Design the outer lower member of a rail trolley's frame; it runs along the track under the edge of an equipment pod. One design must serve both sides of the trolley, 40 a year.

Take x from its middle.
- Two cross members, 40 mm square, end against its inner side at x = ±325, level with it.
- Corner pieces, 40 mm square, continue from its ends at x = ±345.
- An equipment tray lies on top, with M6 nuts at x = ±270 over the centreline. Its screws must go in from below.
- On one side, a sensor bracket hangs underneath from two M4 screws at x = 95 and 190.
- On the other side, a plate 80 mm long joins the inner side about x = 0.
- Wheel plates join the inner side between x = 165 and 305, at both ends. One wheel may push up with 640 N.

The frame holds ±2 mm between members once joined. Water drips on it, so nothing may collect inside.

The neighbours are 40 mm square, so this is 40 × 40 × 3 tube in 6061-T6, sawn to 690 mm and welded in. With the whole 640 N at x = 165, and the cross members as supports, it bends with 77 N m. Over 5.1 cm³ that is 15 MPa, so stress leaves plenty in hand. The 3 mm wall also seats countersunk rivet nuts.

The frame's ±2 mm would spoil holes drilled beforehand, so all are drilled after welding, from jigs. At x = ±270 the lower wall has a 13 mm hole and the upper one 7 mm: an M6 screw's head passes the first and bears inside the second.

The underside has four M4 nut seats, at ±95 and ±190, though the bracket uses two; the empty seats drain the tube.

CAD program (build123d, mm):

```python
"""Sill, drawn upside down about its middle: its underside is at z = +20."""

import math
from collections import namedtuple
from functools import cache
from build123d import *

Y = Vector(0, 1, 0)
Z = Vector(0, 0, 1)
NEAR, FAR = -1, 1
SIDES = (NEAR, FAR)
TUBE, WALL, TUBE_R = 40, 3, 2
HALF_LENGTH, BOTTOM, TOP, CORNER = 420, 170, 485, 75
POD_OUT, POD_IN = 835, 440
RAIL_OUT = HALF_LENGTH - CORNER
RAIL_IN = RAIL_OUT - TUBE
MIDDLE = (BOTTOM + TOP) / 2
INNER_Y = POD_IN + TUBE / 2
HOOP_Y = 225
RAIL_END = POD_OUT - TUBE
HOOP_BAR_Z = (265, 380)
POST_XY, DIAGONAL = 105, 35
PLATFORM = POST_XY + TUBE / 2
KNEE_X = RAIL_IN + TUBE / 2 * math.tan(math.radians(DIAGONAL / 2))
DECK_Z = 405
DECK_BAR_Y = -285
HANGER = TOP - DECK_Z
BAR_SCREWS = (-190, -95, 95, 190)
RIVET_NUT, RIVET_HEAD = {4: (6, 9.5), 5: (7, 10.5), 8: (11, 13.5)}, 1.5  # countersunk rivet nuts: hole, length as set
CLIP_AT, CLIP_REACH = Vector(180, -INNER_Y, BOTTOM - 6), 14  # holds the odometer's lead under the near pod
SADDLE_SCREWS = (262, 354)
MAST_PIN_AT = 72
MAST_PIN_HOLE = 13
TRAY_SCREW_X = 270
TRAY_HOLE = 7
SCREW_WAY = 13
MOTOR_X = -215
MOUNT_BOLT = 58
SCAN_Z = sum(HOOP_BAR_Z) / 2
SCAN_EAR = 72
SCAN_SCREW_Z = 50
LOOKOUT_EAR = 38
PITCH = {3: 0.5, 4: 0.7, 5: 0.8, 6: 1, 8: 1.25, 12: 1.75}
SLIP_FIT = 0.03
Bore = namedtuple("Bore", "at along d depth kind blind sink", defaults=("drill", False, 0))


def drill(bores):
    """Cuts holes into the part being built. A blind one ends in the drill's point, a tapped one three pitches deeper."""
    for kind in dict.fromkeys(b[2:] for b in bores):
        d, depth, how, blind, sink = kind
        core, deep = (d - PITCH[d], depth + 3 * PITCH[d]) if how == "tap" else (d - 0.2, depth + 1) if how == "ream" else (d, depth)
        outline = [(0, 0), (sink / 2, 0), (d / 2, (sink - d) / 2)] if sink else [(0, 0), (d / 2, 0)]
        outline += [(d / 2, depth)] + [(core / 2, depth), (core / 2, deep)] * (blind and deep > depth)
        outline += [(0, deep + 0.3 * core if blind else depth)]
        tool = drill_shape(tuple(outline))
        with Locations(*[Plane(b.at, z_dir=b.along) for b in bores if b[2:] == kind]):
            add(tool, mode=Mode.SUBTRACT)


def turned(outline):
    """A solid of revolution about z from (radius, z) points."""
    with BuildPart() as part:
        with BuildSketch(Plane.XZ):
            with BuildLine():
                Polyline(*outline, close=True)
            make_face()
        revolve(axis=Axis.Z)
    return part.part


drill_shape = cache(turned)


def rounded(corners):
    """A flat outline from (x, y) or (x, y, radius) corners."""
    with BuildSketch() as sketch:
        with BuildLine():
            Polyline(*[c[:2] for c in corners], close=True)
        make_face()
        for c in corners:
            if len(c) > 2 and c[2]:
                fillet(sketch.vertices().sort_by_distance((c[0], c[1], 0))[0], c[2])
    face = sketch.face()
    return face if face.normal_at().Z > 0 else -face


def tube(length, bores=(), mitres=(0, 0), size=TUBE, wall=WALL, r=TUBE_R):
    """Square tube along x about the origin; a mitre moves its end by tan(angle) * y."""
    a, b = (math.tan(math.radians(m)) * size / 2 for m in mitres)
    with BuildPart() as part:
        extrude(rounded([(-length / 2 - a, -size / 2), (length / 2 - b, -size / 2), (length / 2 + b, size / 2), (-length / 2 + a, size / 2)]), amount=size / 2, both=True)
        if r:
            fillet(part.edges().filter_by(Axis.X), r)
        Box(length + 2 * size, size - 2 * wall, size - 2 * wall, mode=Mode.SUBTRACT)
        drill(bores)
    return part.part


def nut_holes(places, d, y=0, face=1):
    """Seats of rivet nuts in one wall. Those that stay empty vent and drain the tube."""
    hole = RIVET_NUT[d][0]
    return [Bore((x, y, face * TUBE / 2), Z * -face, hole, WALL, sink=hole + 2 * RIVET_HEAD) for x in places]


def tray_holes(face):
    """The screw passes the lower wall, and bears inside the upper one; face: the side that is up."""
    return [Bore((s * TRAY_SCREW_X, 0, k * TUBE / 2), Z * -k, d, WALL) for s in SIDES for k, d in ((face, TRAY_HOLE), (-face, SCREW_WAY))]


def pin_holes(places):
    """For the mast's guide pins. In the two lower platform bars they face down, and drain the tube."""
    return [Bore((x, 0, TUBE / 2), -Z, MAST_PIN_HOLE, WALL) for x in places]


LID_NUTS = [b._replace(at=(b.at[0], TUBE / 2, 0), along=-Y) for b in nut_holes(BAR_SCREWS[::3], 4)]
SLOPE = math.cos(math.radians(DIAGONAL))
Cut = namedtuple("Cut", "length bores mitres", defaults=((), (0, 0)))
TUBES = {
    "Bottom rail": Cut(2 * RAIL_END),
    "Long top rail": Cut(2 * RAIL_END),
    "Short top rail": Cut(RAIL_END - HOOP_Y - TUBE / 2),
    "Ring bar": Cut(2 * RAIL_OUT, nut_holes(BAR_SCREWS, 4) + LID_NUTS),
    "Ring post": Cut(TOP - BOTTOM - 2 * CORNER),
    "Sill": Cut(2 * RAIL_OUT, nut_holes(BAR_SCREWS, 4) + tray_holes(-1)),
    "Cross bar": Cut(2 * RAIL_IN, nut_holes([CLIP_AT.X - CLIP_REACH], 4, face=-1) + tray_holes(1)),
    "Deck rest": Cut(2 * RAIL_IN),
    "Lid bar": Cut(2 * RAIL_IN, nut_holes(BAR_SCREWS[::3], 4)),
    "Motor beam": Cut(2 * RAIL_IN, nut_holes([MOTOR_X + s * MOUNT_BOLT for s in SIDES], 8)),
    "Deck bar": Cut(2 * (HALF_LENGTH - TUBE)),
    "Scanner bar": Cut(2 * HOOP_Y - TUBE, nut_holes((-SCAN_EAR, SCAN_EAR), 5, SCAN_Z - HOOP_BAR_Z[0] - SCAN_SCREW_Z)),
    "Mast post": Cut(TOP - BOTTOM, nut_holes([z - MIDDLE for z in SADDLE_SCREWS], 4)),
    "Platform bar": Cut(2 * POST_XY - TUBE, pin_holes([MAST_PIN_AT])),
    "Dowel bar": Cut(2 * POST_XY - TUBE, [Bore((0, 0, TUBE / 2), -Z, 8 + SLIP_FIT, WALL, "ream")] + pin_holes([-MAST_PIN_AT, MAST_PIN_AT])),
    "Slot bar": Cut(2 * POST_XY - TUBE),
    "Sensor bar": Cut(2 * POST_XY - TUBE, nut_holes((-LOOKOUT_EAR, LOOKOUT_EAR), 4, face=-1)),
    "Diagonal": Cut((RAIL_IN - PLATFORM) / SLOPE, (), (DIAGONAL, DIAGONAL)),
    "Hoop diagonal": Cut((KNEE_X - PLATFORM) / SLOPE, (), (DIAGONAL, DIAGONAL / 2)),
    "Hoop knee": Cut(RAIL_OUT - KNEE_X, (), (-DIAGONAL / 2, 0)),
    "Stay": Cut(RAIL_IN - PLATFORM),
    "Hanger": Cut(HANGER),
    "Deck tie": Cut(-DECK_BAR_Y - POST_XY - TUBE),
}

result = tube(*TUBES['Sill'])
```
